In a toy motor's gearbox this piece takes the first reduction, 4.22 : 1, and drives the next, 3.8 : 1. It runs on a fixed 1 mm steel pin whose boss, the datum for heights, carries it from below. The motor's pinion, nine teeth of module 0.2, is 4.74 mm away, with teeth from z = -0.4 to 1.45 mm. The driven wheel, 38 teeth of module 0.25, is 6.06 mm away on the other side, from z = 1.3 to 2.3. A further gear turns on the same pin from z = 2.9. It runs at 3,030 rpm, greased, with up to 1.8 mN m. Both mating gears are nylon, and summers are damp. The yearly need is 100,000.

Wheel and pinion are one nylon moulding, so no joint between them can slip, and nylon fills the fine teeth.

The wheel has 38 teeth of module 0.2 and is 0.8 mm thick, which keeps its top 0.45 mm under the driven wheel. The pinion has ten teeth of module 0.25 and runs up to z = 2.85, just below the next gear. At 1.8 mN m its teeth carry 1.4 N; over the 1 mm face, with a form factor near 0.3, that is 19 MPa.

Damp sets the tooth form. Nylon can swell by 0.8%, or 0.037 mm across the first mesh, so the roots are cut 1.3 modules deep to leave 0.06 mm, and the teeth are thinned by 0.09 module.

Three gates fill the wheel evenly, so it stays round. Their stubs tear off in wells 0.2 mm deep, clear of the boss. The bore has 0.04 mm of play.

CAD program (CadQuery, mm):

```python
"""First gear. Here z = 0 is its underside, which floats 0.05 mm above the boss; heights over the boss are 0.05 mm more."""

from math import acos, cos, degrees, pi, radians, sin, tan
import cadquery as cq

MESHES = [(0.2, 9, 38), (0.25, 10, 38), (0.25, 10, 38), (0.3, 10, 30)]
PRESSURE_ANGLE, PINION_SHIFT, WHEEL_SHIFT, PINION_ADDENDUM, WHEEL_ADDENDUM = 20, 0.35, -0.15, 0.9, 1
TOOTH_FORMS = [(1.3, 0.55, 0.09), (1.3, 0.55, 0.09), (1.2, 0.25, 0.03), (1.25, 0.55, 0.03)]
DECK_Z = 16.9
END_PLAY = 0.05
FACES, WHEEL_GAPS = [0.8, 1, 3.7, 2.9], [0.5, 0.45, 0.6, 0.45]
WHEEL_Z = [DECK_Z + sum(WHEEL_GAPS[:mesh + 1]) + sum(FACES[:mesh]) for mesh in range(4)]
GATE_RADII, GATE_D, GATE_WELL_D, GATE_WELL_DEPTH, GATE_PIP_H = [2, 2.4, 3.85, 3.45], 0.5, 1, 0.2, 0.1
PIN_D = 1
PIN_PLAY = 0.04
PIN_MOUTH = 0.15


def polar(radius, angle):
    return radius * cos(radians(angle)), radius * sin(radians(angle))


def teeth_outline(module, teeth, shift, addendum, dedendum, round_h, thinning):
    """Involute teeth with round roots; the first tooth points along +x."""
    pitch_r, pressure = module * teeth / 2, radians(PRESSURE_ANGLE)
    base_r = pitch_r * cos(pressure)
    tip_r, root_r = pitch_r + module * (addendum + shift), pitch_r - module * (dedendum - shift)
    foot_r = root_r + module * round_h
    start_r = max(base_r, foot_r)
    middle_r = (start_r + tip_r) / 2

    def half_angle(radius):
        roll = acos(min(base_r / radius, 1))
        return degrees((pi / 2 + 2 * shift * tan(pressure) - thinning) / teeth + tan(pressure) - pressure - tan(roll) + roll)

    step, foot, middle, tip = 360 / teeth, half_angle(start_r), half_angle(middle_r), half_angle(tip_r)
    outline = cq.Workplane("XY").moveTo(*polar(foot_r, -foot))
    for k in range(teeth):
        angle = k * step
        if start_r > foot_r:
            outline = outline.lineTo(*polar(start_r, angle - foot))
        outline = (
            outline.threePointArc(polar(middle_r, angle - middle), polar(tip_r, angle - tip))
            .lineTo(*polar(tip_r, angle + tip))
            .threePointArc(polar(middle_r, angle + middle), polar(start_r, angle + foot))
        )
        if start_r > foot_r:
            outline = outline.lineTo(*polar(foot_r, angle + foot))
        outline = outline.threePointArc(polar(root_r, angle + step / 2), polar(foot_r, angle + step - foot))
    return outline.close()


def pinion_outline(mesh):
    module, teeth, _ = MESHES[mesh]
    return teeth_outline(module, teeth, PINION_SHIFT, PINION_ADDENDUM, *TOOTH_FORMS[mesh])


def wheel_outline(mesh):
    module, _, teeth = MESHES[mesh]
    return teeth_outline(module, teeth, WHEEL_SHIFT, WHEEL_ADDENDUM, *TOOTH_FORMS[mesh])


def gate_wells(mesh):
    """Three wells in a wheel's underside keep the stubs of its gates below the face."""
    wells = (
        cq.Workplane("XY")
        .polarArray(GATE_RADII[mesh], 0, 360, 3)
        .circle(GATE_WELL_D / 2)
        .extrude(GATE_WELL_DEPTH)
    )
    pips = (
        cq.Workplane("XY", origin=(0, 0, GATE_WELL_DEPTH - GATE_PIP_H))
        .polarArray(GATE_RADII[mesh], 0, 360, 3)
        .circle(GATE_D / 2)
        .extrude(GATE_PIP_H)
    )
    return wells.cut(pips)


mesh = 0
pin_d = PIN_D
top_z = WHEEL_Z[2] - END_PLAY

# The wheel of one mesh under the pinion of the next, running on a steel pin
wheel = wheel_outline(mesh).extrude(FACES[mesh])
pinion = pinion_outline(mesh + 1).extrude(top_z - WHEEL_Z[mesh] - FACES[mesh]).translate((0, 0, FACES[mesh]))
gear = (
    wheel.union(pinion)
    .faces(">Z")
    .workplane(origin=(0, 0, 0))
    .hole(pin_d + PIN_PLAY)
    .faces("<Z")
    .edges(cq.selectors.NearestToPointSelector((0, 0, 0)))
    .chamfer(PIN_MOUTH)
    .cut(gate_wells(mesh))
)

result = gear
```
